Design the bare circuit board, outline and drilling, for a table-edge sensor. A small robot carries one at each front corner of its deck, and the same board must fit left and right without a mirrored version. That makes 4,000 a year.

Datum: the axis of the one M3 bolt that holds the board flat on the deck.

- The deck ends 4.5 mm ahead of the bolt and 5 mm outboard of it. Solder tails stand 1 mm below the board and must miss the deck.
- An infrared emitter and a receiver, each 5 mm across with legs 2.54 mm apart, hang side by side below the board. Their midpoint lies 32 mm ahead of the bolt and 12 mm outboard.
- On top: an 8-pin socket with rows 7.62 mm apart, a three-way 2.54 mm header, a 3 mm lamp and a trimmer.
- A second deck, 25 mm higher, ends on the same front line. Lamp and trimmer must be in reach from above.
- Dry rooms; no load but plugs pushed on by hand.

One board for both corners needs two bolt holes, one for each side. They sit 3.5 mm from the inner end, 8.5 mm either side of the centre line. The infrared pair is centred on that line at 37 mm, so it lies 33.5 mm along and 8.5 mm across from either hole. With the board turned 35 degrees outward, this puts it 32 mm ahead of the bolt and 12 mm outboard on both sides.

The board is etched FR4, 1.6 mm thick, 41 x 24 mm. Emitter and receiver stand 7.2 mm apart, which leaves 2.2 mm between their 5 mm lenses.

Header, lamp, socket and trimmer all lie far enough out that the rim of the nearest solder hole is 1.3 mm ahead of the deck's edge. The board can then lie flat without spacers, and the upper deck covers neither lamp nor trimmer. The price of a single bolt is that the angle must be set by hand.

The model, in CadQuery:

```python
"""Sensor board: x runs outward from the middle of its inner end, z up from its underside.

The brief's datum, the bolt's axis, is that of one of the two SENSOR_HOLES.
"""

import cadquery as cq

SIDES = (1, -1)  # left, right
M3_HOLE = 3.2
BOARD_T = 1.6
BOARD_R = 0.5
PITCH = 2.54
HEADER_HOLE = 1
DIP_ROWS = 7.62
DIP_HOLE = 0.8
LED_HOLE = 0.9
TRIMMER_LEGS = [(-2.5, 2.5), (0, -2.5), (2.5, 2.5)]  # RM-065
SENSOR_L = 41
SENSOR_W = 24
SENSOR_HOLES = [(3.5, s * 8.5) for s in SIDES]  # one for use on the left, one for the right
SENSOR_HEADER, SENSOR_LAMP, SENSOR_CHIP, SENSOR_TRIMMER = (8.5, 0, 0), (11.2, -7.4, 90), (21.5, -5.3, 0), (19.5, 6.3, 90)
EMITTER, RECEIVER = (37, 3.6, 90), (37, -3.6, 90)


def row(count):
    """The pins of a header, first to last."""
    return [(0, ((count - 1) / 2 - n) * PITCH) for n in range(count)]


def dip_pins(count):
    """The pins of a dual in-line package, in the order of their numbers."""
    return [(s * DIP_ROWS / 2, -s * y) for s in (-1, 1) for _, y in row(count // 2)]


LED_PINS = [(-PITCH / 2, 0), (PITCH / 2, 0)]


def pin_holes(place, pins, diameter):
    x, y, angle = place
    return (
        cq.Workplane("XY")
        .transformed(rotate=(0, 0, angle), offset=(x, y, 0))
        .pushPoints(pins)
        .circle(diameter / 2)
        .extrude(BOARD_T)
    )


board = (
    cq.Workplane("XY")
    .box(SENSOR_L, SENSOR_W, BOARD_T, centered=(False, True, False))
    .edges("|Z")
    .fillet(BOARD_R)
    .cut(pin_holes((0, 0, 0), SENSOR_HOLES, M3_HOLE))
    .cut(pin_holes(SENSOR_HEADER, row(3), HEADER_HOLE))
    .cut(pin_holes(SENSOR_CHIP, dip_pins(8), DIP_HOLE))
    .cut(pin_holes(SENSOR_TRIMMER, TRIMMER_LEGS, HEADER_HOLE))
)
for place in (SENSOR_LAMP, EMITTER, RECEIVER):
    board = board.cut(pin_holes(place, LED_PINS, LED_HOLE))

result = board
```
